A small air pump of 130 g, whose motor is 27.6 mm across, lies in a rubber sleeve, when free 33 mm outside with a 3 mm wall and 30 mm long, on two ribs in a plastic case. We need the part that holds it down. Measured from the pump's axis, two screw bosses stand 21.5 mm to either side, with their tops 5 mm above the axis; they take 2.9 mm screws. Wires cross 20 mm above the axis, and the part must stay under them. It should squeeze the rubber by about 0.5 mm, enough to stop the pump from turning or shifting sideways, while the rubber still keeps its vibration from the case. The unit may fall from a table. One is needed in each of 20,000 units a year.

A hat-shaped strap bears on the sleeve in three places: its top and both flanks. The flanks slope at 50° and, like the crown, touch a circle of R 16 round the pump's axis. The sleeve's own radius is 16.5 mm, but the motor stretches its 27 mm bore to 27.6 mm, and its radius to 16.75 mm. So each face squeezes the rubber by 0.75 mm, and the pump cannot move sideways. That is 0.25 mm more than asked, and lets more vibration through. The sleeve must be made 32.5 mm outside: the motor stretches that to 33 mm, and the squeeze is then 0.5 mm.

The crown's top lies 17 mm above the axis, 3 mm under the wires. The ears sit flat on the bosses, with 3.4 mm holes 43 mm apart. Only rubber touches the pump.

Galvanised steel of 1 mm, 11 mm wide, is stiff enough to hold this shape and needs no painting indoors. At 20,000 a year a progressive die pierces, bends and parts it from strip. The four bends have an inner radius of 1.5 mm, more than the sheet's thickness, so the zinc and the steel do not crack.

The model, in build123d:

```python
"""Pump clamp. A hat that bears on the sleeve at its top and both flanks.

Drawn with z = 0 at the ears' underside, 5 mm above the pump's axis, which runs along y.
PUMP_Z and CLAMP_EARS are heights above the table that the unit stands on.
"""

import math
from build123d import *

SCREW_HOLE = 3.4
PUMP_Z = 24
SLEEVE_D = 33  # as stretched on the motor; the free sleeve must be 32.5 outside, with its bore still 27
CLAMP_T = 1
CLAMP_WIDE = 11
CLAMP_HOLES = 21.5
CLAMP_EARS = PUMP_Z + 5
CLAMP_END = 26
SQUEEZE = 0.5  # of the sleeve's wall, in its cradle and under its clamp


def tan(degrees):
    return math.tan(math.radians(degrees))


CLAMP_SLOPE, CLAMP_BEND = 50, 1.5
CLAMP_RISE = PUMP_Z + SLEEVE_D / 2 - SQUEEZE - CLAMP_EARS
CLAMP_CROWN = (SLEEVE_D / 2 - SQUEEZE) * tan(CLAMP_SLOPE / 2)
CLAMP_KNEE = CLAMP_CROWN + CLAMP_RISE / tan(CLAMP_SLOPE)

shift = CLAMP_T * tan(CLAMP_SLOPE / 2)
under = [(CLAMP_CROWN, CLAMP_RISE), (CLAMP_KNEE, 0), (CLAMP_END, 0)]
over = [(CLAMP_END, CLAMP_T), (CLAMP_KNEE + shift, CLAMP_T), (CLAMP_CROWN + shift, CLAMP_RISE + CLAMP_T)]
with BuildPart() as clamp:
    with BuildSketch(Plane.XZ) as profile:
        Polygon(*under, *over, *[(-x, z) for x, z in (under + over)[::-1]], align=None)
        for corners, radius in (((under[0], over[1]), CLAMP_BEND), ((under[1], over[2]), CLAMP_BEND + CLAMP_T)):
            fillet([v for v in profile.vertices() if any(math.dist((abs(v.X), v.Y), c) < 0.01 for c in corners)], radius)
    extrude(amount=CLAMP_WIDE / 2, both=True)
    with Locations((-CLAMP_HOLES, 0), (CLAMP_HOLES, 0)):
        Hole(SCREW_HOLE / 2)

result = clamp.part
```
